The floor of a cabinet drawer carries 100 N (about 10 kg), spread out, and is needed 6,000 times a year. It slides in from the rear between two side walls whose inner faces are 378.4 mm apart. Each wall ends below in a channel 12 mm wide with a 6 mm upturned lip, and the part rests on the channels' floors. In length it fits between a front plate and a back plate 374.8 mm apart; each has an M4 thread at mid-width, 7.5 mm above the channel floor. The buyer assembles the drawer by hand, and the whole cabinet has to stay light enough for one person to deliver.

A plain 0.6 mm sheet over this span would sag, and thicker sheet adds weight three times in each cabinet. So the part is 0.6 mm DC01 with five ribs across the width, 62 mm apart and 2.4 mm high. That is four sheet thicknesses, as deep as the rib tool should press. The load gives 100 x 376 / 8 = 4,700 N·mm, or about 95 MPa in the ribs, still under the 140 MPa at which the softest DC01 yields.

Flanges 15 mm deep are folded down on all four edges. The side ones stand in the channels behind the 6 mm lips, so the floor can't slip off sideways. The panel is 376.4 mm wide, with 1 mm free on each side so that it slides in easily.

The end flanges have a 5.5 mm hole for the screws to front and back. A turret punch cuts the blank and forms the ribs in one setting. Folding and powder coating follow.

The part in CadQuery (millimetres):

```python
"""Drawer bottom, drawn upside down: its flanges point up, and its ribs, which rise into the drawer, point down."""

import cadquery as cq

T = 0.6
BEND_R = 1.0  # inside
RELIEF = 2  # notch at the ends of a bend
RIB_W, RIB_H = 6, 2.4
PLAY_HOLE = 5.5  # under a flanged head or a washer: takes up the scatter of the bends
WIDTH = 450
DEPTH = 400
STILE = 22
OPENING = WIDTH - 2 * STILE
FRONT_D = 22  # depth of the drawer's front
INNER_D = 12
SLIDE_L = 350
SLIDE_W, SLIDE_FLOAT = 12.7, 0.5  # the coats take 0.15 of the float
SLIDE_ROOM = SLIDE_W + SLIDE_FLOAT
SLIDE_Y = -DEPTH / 2 + FRONT_D + 1  # front end
BOX_W = OPENING - 2 * SLIDE_ROOM
BOX_FRONT_Y, BOX_Y = -DEPTH / 2 + FRONT_D - INNER_D + T, SLIDE_Y + SLIDE_L / 2
BOX_L = 2 * (BOX_Y - BOX_FRONT_Y)
END_FLANGE = 15
TRAY_H = 15
TRAY_RIB_L, TRAY_RIB_PITCH, TRAY_RIBS = 345, 62, 5
ON_FLOOR = (True, True, False)


def fold(at, length, height):
    """A strip along y, bent up at x = at."""
    bend = BEND_R + T
    return (
        cq.Workplane("XZ")
        .moveTo(at - RELIEF, 0)
        .lineTo(at - bend, 0)
        .tangentArcPoint((at, bend), relative=False)
        .lineTo(at, height)
        .lineTo(at - T, height)
        .lineTo(at - T, bend)
        .tangentArcPoint((at - bend, T), relative=False)
        .lineTo(at - RELIEF, T)
        .close()
        .extrude(length / 2, both=True)
    )


def relief(at, length):
    """The notch in the edge at x = at for a bend of this length."""
    return (
        cq.Workplane("XY", origin=(at, 0, 0))
        .box(2 * RELIEF, length + 2 * RELIEF, T, centered=ON_FLOOR)
    )


def flange(body, at, length, height, angles):
    """Folds up the edge at x = at, turned about z to each of the angles."""
    for angle in angles:
        body = body.cut(relief(at, length).rotate((0, 0, 0), (0, 0, 1), angle))
        body = body.union(fold(at, length, height).rotate((0, 0, 0), (0, 0, 1), angle))
    return body


width = BOX_W - 2 * (T + BEND_R)
bottom = cq.Workplane("XY").box(width, BOX_L, T, centered=ON_FLOOR)
bottom = flange(bottom, width / 2, BOX_L - 2 * RELIEF, TRAY_H, (0, 180))
bottom = flange(bottom, BOX_L / 2, BOX_W - 2 * END_FLANGE, TRAY_H, (90, 270))

holes = (
    cq.Workplane("XZ", origin=(0, 0, TRAY_H / 2))
    .circle(PLAY_HOLE / 2)
    .extrude(BOX_L, both=True)
)
bottom = bottom.cut(holes)

# ribs along x, pressed down with flanks of 45 degrees
beads = (
    cq.Workplane(cq.Plane(origin=(0, 0, T), xDir=(1, 0, 0), normal=(0, 0, -1)))
    .rarray(1, TRAY_RIB_PITCH, 1, TRAY_RIBS)
    .slot2D(TRAY_RIB_L + 2 * RIB_H, RIB_W + 2 * RIB_H)
    .extrude(RIB_H, taper=45)
)
bottom = bottom.union(beads.translate((0, 0, -T))).cut(beads)

result = bottom
```
